- Adds side area under each of two sloping tail panels, so that the plane holds its heading.
- At least 24 cm² outside the panel per fin.
- Datum: front end of the deep part of a slot in the panel's underside, at its shoulder.
- Slot: 0.9 mm wide, in foam. It runs from 14 mm ahead to 60 mm aft, with its shoulder up to 3.3 mm inside the panel; the first 30.4 mm aft of the datum go 4 mm deeper.
- The panel's front edge is 22 mm ahead. The hinge of a steering flap is 72 mm aft, and the flap swings down by 22°.
- The ground allows 75 mm below the shoulder.
- Side load 1.1 N at 100 km/h.
- Sun, dew, and grass that catches the fin on landing.
- Two per aircraft, 12,000 a year.

At 12,000 a year a flat shape needs no mould. I blank it from 0.8 mm ASA sheet with a steel-rule die; the sheet stands sun and bends when grass catches it.

The outline is 73.5 mm long at the panel, 21 mm at the bottom and 61 mm deep, which gives 29 cm², about 27 of them outside the foam. The front edge slopes back steeply, so grass slides off. The rear edge starts about 12 mm ahead of the flap's hinge and clears the flap as it swings down. The two lower corners are rounded to 2.5 mm.

A tab of 30 × 4 mm fills the slot's deep part. The load acts about 26.5 mm below it, so 1.1 N gives 29 N·mm. If the tab alone carries that, its section modulus of 3.2 mm³ sees about 9 MPa.

The sheet has no left or right, so one blank serves both panels.

The part in build123d (millimetres):

```python
"""Fin."""

from functools import cache
from build123d import *

FIN_T = 0.8
FIN_R = 2.5
FIN_SEAT_N = -3
FIN = [(640, FIN_SEAT_N), (705, -64), (726, -64), (713.5, FIN_SEAT_N)]  # x, y
FIN_TAB = (654, 684, 1)


def rect(a0, a1, b0, b1):
    return [(a0, b0), (a1, b0), (a1, b1), (a0, b1)]


@cache
def make_fin():
    """Flat: x runs aft, y up into the panel; the brief's datum lies at x = 653.8, y = -3."""
    with BuildPart() as fin:
        with BuildSketch() as outline:
            Polygon(*FIN, align=None)
            fillet(outline.vertices().group_by(Axis.Y)[0], FIN_R)
            Polygon(*rect(FIN_TAB[0], FIN_TAB[1], FIN_SEAT_N, FIN_TAB[2]), align=None)
        extrude(amount=FIN_T, dir=(0, 0, 1))
    return fin.part


result = make_fin()
```
